- One of four feet under a quadcopter that lands on firm ground; 12,000 a year.
- It sits at a hanging M3 cap screw, head 5.5 mm across and 3 mm high, under a flat plate. The plate reaches 7.5 mm to each side of the screw.
- Other screw heads, also 3 mm high, hang from the same plate and must stay off the ground.
- The loaded aircraft weighs 46 N. Allow 55 N on one foot for a hard landing.
- A pilot must be able to remove it by hand to reach the screw.

A soft cap that grips the screw head needs no fastener and pulls off by hand. TPU gives the stretch and stands scuffing; at 12,000 a year a small mould pays.

The foot is 5 mm high, which keeps the other heads 2 mm off the ground. Its bore is 5.1 mm, 0.4 mm under the head, and 3.3 mm deep, so the rim seats on the plate before the head reaches the bottom. A 0.3 mm chamfer starts it over the head.

The outside tapers from 8.8 mm at the plate to 7.8 mm at the ground, which also lets it leave the mould. The rim has about 35 mm² on the plate, so 55 N presses it at 1.6 MPa. A 1.7 mm floor is left for wear.

CAD program (build123d, mm):

```python
"""Foot."""

from build123d import *

CAP_HEAD_D = 5.5
CAP_HEAD = 3
BUMPER_D, BUMPER_H, BUMPER_PRESS = (8.8, 7.8), 5, 0.4  # the aircraft stands on four feet, pushed over the heads of its arm screws
HEAD = (Align.CENTER, Align.CENTER, Align.MAX)

with BuildPart() as foot:
    Cone(BUMPER_D[1] / 2, BUMPER_D[0] / 2, BUMPER_H, align=HEAD)
    fillet(foot.edges().group_by(Axis.Z)[0], 0.8)
    Hole((CAP_HEAD_D - BUMPER_PRESS) / 2, CAP_HEAD + 0.3)
    fillet(foot.edges().filter_by(GeomType.CIRCLE).filter_by_position(Axis.Z, -CAP_HEAD - 0.4, -CAP_HEAD), 0.4)
    chamfer(foot.edges().filter_by(GeomType.CIRCLE).group_by(Axis.Z)[-1].sort_by(SortBy.RADIUS)[0], 0.3)

result = foot.part
```
